The rear end of a torque wrench's handle is closed by a cap that is unscrewed to change the batteries. Distances run back from the face where it meets the handle.

- A brass insert brings the thread, which stands 8 mm out in front of the face, and is fixed in the cap for good. Its part in the cap is 9 mm long, 27.1 mm across at the face, and narrows by 1° a side. The outside of this part is knurled, with a groove.
- The handle is about 34 mm across at the joint.
- A fitter must turn the cap by hand, with greasy fingers and no tools, against a rubber ring and a battery spring of about 10 N.
- The wrench, up to 5 kg, hangs by this end from a hook up to 8 mm thick.
- It is the end that hits the floor first.
- Quantity: 3,000 a year.

Drops and knocks call for a tough plastic, and PC-ABS also melts well into a knurl. So the seat follows the insert's 1° taper, 0.1 mm narrower across, and the insert is driven in by ultrasound, without glue.

The cap is a dome, 33.6 mm across and 39 mm long. Two scoops cut into its sides leave a tapering tab between them, which finger and thumb can turn even when greasy.

The same tab has the hanging eye, 10 mm wide and 30.5 mm from the face. About 3.3 mm of plastic lies behind it to carry the wrench's 50 N.

Behind the insert the dome is cored out to walls of 2 to about 5 mm, also round the eye, so that thick lumps don't sink as they cool. The mould opens along the axis, and one slide from the side forms the eye.

The model, in CadQuery:

```python
"""Cap."""

from math import radians, tan
import cadquery as cq

CAP_L = 39
CAP_D = 33.6
EYE_X = 30.5
EYE_D = 10
WALL = 2.2
DRAFT = 1
INSERT_D = 27  # across the seat at the face; the insert itself is 0.1 wider
INSERT_L = 9


def turned(points):
    """A solid of revolution: (x, radius) about X."""
    return cq.Workplane("XZ").polyline(points).close().revolve(360, (0, 0, 0), (1, 0, 0))


def cap_body(inset=0):
    r = CAP_D / 2 - inset
    body = (
        cq.Workplane("XY")
        .moveTo(0, r)
        .spline(
            [(14, r - 1), (28 - inset / 2, r - 4.5), (CAP_L - inset, r - 11.5)],
            tangents=[(1, -0.02), (1, -1.3)],
            includeCurrent=True,
        )
        .lineTo(CAP_L - inset, 0)
        .lineTo(0, 0)
        .close()
        .revolve(360, (0, 0, 0), (1, 0, 0))
    )
    for side in (1, -1):  # two scoops for the fingers
        points = [(x - inset, side * (z - inset)) for x, z in ((7, 25), (11, 13.5), (CAP_L + 5, 3.2), (CAP_L + 5, 25))]
        x, z = points[1]
        scoop = (
            cq.Workplane("XZ", origin=(0, 50, 0))
            .polyline(points)
            .close()
            .extrude(100)
            .edges("|Y")
            .edges(cq.selectors.NearestToPointSelector((x, 0, z)))
            .fillet(3)
        )
        body = body.cut(scoop)
    return body


def eye_wall(thickness):
    r = EYE_D / 2 + thickness
    return (
        cq.Workplane("XY", origin=(0, 0, -50))
        .polyline([(EYE_X - r, r - 0.2), (EYE_X - r, 0.2 - r), (CAP_L + 5, -r - 0.4), (CAP_L + 5, r + 0.4)])
        .close()
        .extrude(100)
        .edges("|Z and <X")
        .fillet(r - 1)
    )


def insert_seat(x):
    """A point (x, radius) of the slight taper that cap and insert share."""
    return x, INSERT_D / 2 - x * tan(radians(DRAFT))


r = INSERT_D / 2  # seat of the insert, and the coring behind it
seat = turned([(0, 0), (0, r + 0.2), insert_seat(0.6), insert_seat(INSERT_L), (INSERT_L, 0)])
coring = (
    cap_body(WALL)
    .intersect(turned([(INSERT_L, 0), (INSERT_L, r - 1.2), (CAP_L, r - 2.4), (CAP_L, 0)]))
    .cut(eye_wall(WALL))
)
eye = cq.Workplane("XY", origin=(EYE_X, 0, -15)).circle(EYE_D / 2).extrude(30, taper=-DRAFT / 2)

result = cap_body().cut(seat).cut(coring).cut(eye)
```
